A folding aircraft arm is a carbon tube held between two flat metal cheeks. This part fills the space between tube and cheek on one side; an identical part faces it across the tube. Two such pairs, 16.7 mm apart, hold each tube.

Datum: the tube's axis.

- Tube: 20 mm outside, 1 mm wall, with a 2.5 mm hole in the wall facing each cheek, in the plane of the bolts.
- Cheek: inner face 13.85 mm from the axis.
- Bolts: two M3 through both cheeks, 12.6 mm above and below the axis.
- The tube must neither turn nor slide, and the pair must close on it before the two parts touch.
- Load: 25 N of lift, 293.5 mm beyond the outer pair, puts 464 N vertically on that pair.
- Outdoor use. 4,800 a year.

At 4,800 a year a mould pays, and glass-filled nylon grips the carbon without cutting it. The half is drawn straight off its core, which forms the tube's seat and both bolt holes, so the outside has 1° of draft.

The seat is 6 mm wide at the gap and 5.7 mm at the peg, 5.8 mm on average. With 464 N on a 20 mm tube, less the 0.6 mm gap, that gives 464 / (19.4 x 5.8) = 4.1 MPa. Between seat and bolts a 4 mm web is enough, with 6.4 mm posts round the bolts, on which the cheek presses.

Each half stops 0.3 mm short of the axis, so a 0.6 mm gap lets the bolts squeeze the tube. A peg, 2.3 mm at its tip, reaches 1 mm into the hole in the tube's wall. It sets the tube's angle and blocks sliding without entering the bore, where wires may run.

CAD program (FreeCAD, mm):

```python
"""Root clamp. Half a tube clamp: the tube runs along x through the origin, and the bolts stand either side of it.

It is drawn lying down, with the cheek on top: the brief's vertical is y here.
"""

import FreeCAD as App
import Part
from FreeCAD import Vector
from math import radians, tan

SIDES = (1, -1)
CLEAR = {2: 2.2, 3: 3.2}  # close clearance holes
DRAFT = 1
FORK_W = 26
BUSH_FLANGE_T = 0.75
CHEEK_PLAY = 0.1
CHEEK_Y = FORK_W / 2 + BUSH_FLANGE_T + CHEEK_PLAY
ROOT_BOLT = 12.6
ARM_D, TUBE_WALL = 20, 1
CLAMP_T = 4
CLAMP_SEAT = 6
POST_D = 6.4
SPLIT = 0.6
PEG_HOLE = 2.5


def core_pin(length):
    """The room of a moulded hole for an M3 bolt, from its wide end."""
    return Part.makeCone(CLEAR[3] / 2 + length * tan(radians(0.6)), CLEAR[3] / 2, length)


def drafted_block(width, depth, height):
    """A block on the split face, centred on z, its four sides drafted inwards."""
    x, y = width / 2, depth / 2
    inset = height * tan(radians(DRAFT))
    block = Part.makeWedge(-x, 0, -y, -y + inset, -x + inset,
                           x, height, y, y - inset, x - inset)
    block.rotate(Vector(0, 0, 0), Vector(1, 0, 0), 90)
    return block.translated(Vector(0, 0, SPLIT / 2))


def cylinder_along_x(radius, length):
    """A cylinder centred on the origin, with its seam at the bottom."""
    return Part.makeCylinder(radius, length, Vector(length / 2, 0, 0), Vector(-1, 0, 0))


height = CHEEK_Y - SPLIT / 2
half = drafted_block(CLAMP_T, 2 * ROOT_BOLT, height)

# a broad seat round the tube
seat = drafted_block(CLAMP_SEAT, 2 * ROOT_BOLT, height)
seat = seat.common(cylinder_along_x(CHEEK_Y + 0.5, 2 * POST_D))

posts = []
pins = []
for s in SIDES:
    foot = Vector(0, s * ROOT_BOLT, SPLIT / 2)
    post = Part.makeCone(POST_D / 2, POST_D / 2 - height * tan(radians(DRAFT)), height, foot)
    post.rotate(foot, Vector(0, 0, 1), -90 * s)  # the seam goes inside the web
    posts.append(post)
    pins.append(core_pin(height).translated(foot))

half = half.multiFuse([seat] + posts).removeSplitter()
for pin in pins:
    half = half.cut(pin)
half = half.cut(cylinder_along_x(ARM_D / 2, 3 * POST_D))

peg = Part.makeCone(PEG_HOLE / 2 - 0.1, PEG_HOLE / 2, 2 * TUBE_WALL,
                    Vector(0, 0, ARM_D / 2 - TUBE_WALL))
half = half.fuse(peg).removeSplitter()

result = half
Part.show(result)
```
